Needed: 400 brackets a year to hold a lift motor above its ball screw. Datum: the screw's axis and the motor's mounting face; depths run down from that face.

- Motor: NEMA 23, 38.1 spigot, M4 on a 47.14 square.
- Plate: face 20 behind the axis, 10 thick, top edge at depth 8. M5 screws from behind at ±22, depths 20 and 42; 4 mm dowels at ±22, depth 31.
- Bearing pair, 22 across, top at depth 42.5, in a cup with a 25 spigot and a 39 flange that starts at depth 53.4. M3 on a 31 circle at 30, 150 and 270° (anticlockwise from the right, seen from above).
- Lock nut above the bearings, 13 across flats.
- Coupling, 19 across, depths 12.5 to 36.5, clamped from the front.
- Driver access from above to screws on a 32 circle at 0, 180, 225 and 315°.
- Rail tops at ±27, 12 wide, 7 proud of the plate, up to depth 50.
- Spring post on the left face, 27.5 from the axis: two M3, 7 behind the axis, depths 6 and 14.
- Thrust: 2.8 kN upwards.

The motor's rear screws lie 23.57 mm behind the axis, but the plate begins at 20. So the bracket reaches over the plate with a lip 7.7 mm thick, which carries those two threads. The lip clears the plate's edge by 0.3 mm, leaving the dowels to set the height.

It is milled from a 6061-T6 block on five sides and anodised. The bearing bore is 25 mm wide and 10.5 mm deep in a 14 mm floor. A 19.5 mm hole above it gives the lock nut room and leaves a ring that bears on the outer race: 2,830 N over 61 mm² is 46 MPa.

A front window, 37 x 32 mm with 5.5 mm corners, opens onto the coupling's clamp screws. Four 4.2 mm holes in the floor let a driver down to the screws below. Two reliefs, 8 mm deep and 4.5 mm high, clear the rail ends.

CAD program (FreeCAD, mm):

```python
"""Z bracket. The origin lies on the screw's axis at the bracket's underside, 53 below the motor's face; z runs up, y to the rear."""

import math
import FreeCAD as App
import Part
from FreeCAD import Vector

PITCH = {3: 0.5, 4: 0.7, 5: 0.8}
DRILL_POINT = 140
EDGE = 0.5  # chamfer on the edges in view, and lead-in of the seats
LEAD = 0.3  # lead-in of small pieces and dowel holes
DOWEL_PLAY = 0.03  # oversize reamer for the two holes of a piece that slips over a pair of dowels
SCREW_Y = -20
PLATE_H = 212
PLATE_T = 10
ZB_Z, ZB_W, ZB_H, ZB_FRONT = 167, 55, 53, 28
WINDOW_W, WINDOW_SILL, WINDOW_H, WINDOW_R = 37, 14, 32, 5.5
NEMA_SPIGOT = 38.1
NEMA_SPIGOT_DEPTH = 3
NEMA_SQUARE = 47.14
ZB_SCREW_X, ZB_SCREW_Z, ZB_DOWEL_Z = 22, (11, 33), 22
RAIL_RELIEF = (19.5, 8, 4.5)  # from the middle, deep, high
NUT_ROOM_D, DRIVER_D = 19.5, 4.2  # room for the lock nut, and a driver's way down to each of the ball nut's screws
ZB_LIP_GAP = 0.3  # over the plate's top edge, so that the dowels alone set the height
THRUST = (8, 22, 7)
CUP_D = 25
CUP_FLANGE_T = 5.6
CUP_FLOOR = 2.5
CUP_PCD = 31
CUP_SCREW_ANGLES = (30, 150, 270)
CUP_GAP = 0.4  # over the flange, so that the screws clamp the outer rings whatever their width
NUT_PCD = 32
NUT_SCREW_ANGLES = (0, 180, 225, 315)
POST_SCREW_Y = -13
POST_SCREW_Z = (206, 214)
CUP_Z = ZB_Z - CUP_GAP - CUP_FLANGE_T
THRUST_Z = CUP_Z + CUP_FLOOR
THRUST_TOP = THRUST_Z + 2 * THRUST[2]
UP = Vector(0, 0, 1)
DOWN = Vector(0, 0, -1)
LEFT = Vector(-1, 0, 0)
REAR = Vector(0, 1, 0)
SIDES = (-1, 1)


def polar(r, angle):
    return r * math.cos(math.radians(angle)), r * math.sin(math.radians(angle))


def square(side, z):
    return [Vector(a * side / 2, b * side / 2, z) for a in SIDES for b in SIDES]


def bored(point, way, d, depth, lead=0.0):
    """A flat-bottomed or through hole into the face that looks the given way, with a lead-in chamfer."""
    tools = [Part.makeCylinder(d / 2, depth, point, way * -1)]
    if lead:
        tools.append(Part.makeCone(d / 2 + lead, d / 2, lead, point, way * -1))
    return tools


def drilled(point, way, d, depth, lead=0.0, angle=DRILL_POINT):
    """A blind hole that ends in the drill's point."""
    tip = d / 2 / math.tan(math.radians(angle / 2))
    cone = Part.makeCone(d / 2, 0, tip, point - way * depth, way * -1)
    return bored(point, way, d, depth, lead) + [cone]


def tapped(point, way, size, depth):
    """A blind thread, drilled three pitches deeper."""
    return drilled(point, way, size - PITCH[size], depth + 3 * PITCH[size]) + bored(point, way, size, depth)


def box(x0, x1, y0, y1, z0, z1, r=0):
    """A block between two corners, its edges along y rounded."""
    block = Part.makeBox(x1 - x0, y1 - y0, z1 - z0, Vector(x0, y0, z0))
    if r:
        edges = [e for e in block.Edges if e.BoundBox.XLength < 0.01 and e.BoundBox.ZLength < 0.01]
        block = block.makeFillet(r, edges)
    return block


ZB_SEAT, ZB_REAR, ZB_LIP = -SCREW_Y, PLATE_T - SCREW_Y, PLATE_H + ZB_LIP_GAP - ZB_Z
CUP_HOLES = [polar(CUP_PCD / 2, a) for a in CUP_SCREW_ANGLES]
NUT_SCREWS = [polar(NUT_PCD / 2, a) for a in NUT_SCREW_ANGLES]
DRIVER_HOLES = [Vector(x, y, 0) for x, y in NUT_SCREWS]
ZB_M3, ZB_M3_DEPTH = [Vector(x, y, 0) for x, y in CUP_HOLES], 8.5
ZB_M4, ZB_M4_DEPTH = square(NEMA_SQUARE, ZB_H), 9
ZB_M5, ZB_M5_DEPTH = [Vector(s * ZB_SCREW_X, ZB_SEAT, z) for s in SIDES for z in ZB_SCREW_Z], 12.5
ZB_DOWELS, DOWEL_DEPTH = [Vector(s * ZB_SCREW_X, ZB_SEAT, ZB_DOWEL_Z) for s in SIDES], 7.5
ZB_POST_M3, ZB_POST_DEPTH = [Vector(-ZB_W / 2, POST_SCREW_Y - SCREW_Y, z - ZB_Z) for z in POST_SCREW_Z], 6.2


def z_bracket_window():
    return box(-WINDOW_W / 2, WINDOW_W / 2, -ZB_FRONT, 0, WINDOW_SILL, WINDOW_SILL + WINDOW_H, WINDOW_R)


def z_bracket_step():
    """Under its lip the bracket is set back to sit on the plate's face."""
    return box(-ZB_W, ZB_W, ZB_SEAT, ZB_REAR, -ZB_H, ZB_LIP)


def z_bracket_reliefs():
    x, deep, high = RAIL_RELIEF
    return [
        box(min(s * x, s * ZB_W), max(s * x, s * ZB_W), ZB_SEAT - deep, ZB_SEAT, -ZB_H, high, 3)
        for s in SIDES
    ]


part = box(-ZB_W / 2, ZB_W / 2, -ZB_FRONT, ZB_REAR, 0, ZB_H)
part = part.cut(z_bracket_window())
front_edges = [e for e in part.Edges if e.CenterOfMass.y < -ZB_FRONT + 0.01]
part = part.makeChamfer(EDGE, front_edges)

tools = [z_bracket_step()] + z_bracket_reliefs()

top = Vector(0, 0, ZB_H)
tools += bored(top, UP, WINDOW_W, ZB_H - WINDOW_SILL)
tools += bored(top, UP, NEMA_SPIGOT, NEMA_SPIGOT_DEPTH, EDGE)

underside = Vector(0, 0, 0)
tools += bored(underside, DOWN, CUP_D, THRUST_TOP - ZB_Z, EDGE)
tools += bored(underside, DOWN, NUT_ROOM_D, WINDOW_SILL)

for p in ZB_M3:
    tools += tapped(p, DOWN, 3, ZB_M3_DEPTH)
for p in DRIVER_HOLES:
    tools += bored(p, DOWN, DRIVER_D, WINDOW_SILL + WINDOW_R)
for p in ZB_M4:
    if p.y < 0:
        tools += tapped(p, UP, 4, ZB_M4_DEPTH)
    else:
        tools += bored(p, UP, 4, ZB_H - ZB_LIP)
for p in ZB_M5:
    tools += tapped(p, REAR, 5, ZB_M5_DEPTH)
for p in ZB_DOWELS:
    tools += drilled(p, REAR, 4 + DOWEL_PLAY, DOWEL_DEPTH, LEAD)
for p in ZB_POST_M3:
    tools += tapped(p, LEFT, 3, ZB_POST_DEPTH)

for tool in tools:
    part = part.cut(tool)

result = part.removeSplitter()
Part.show(result)
```
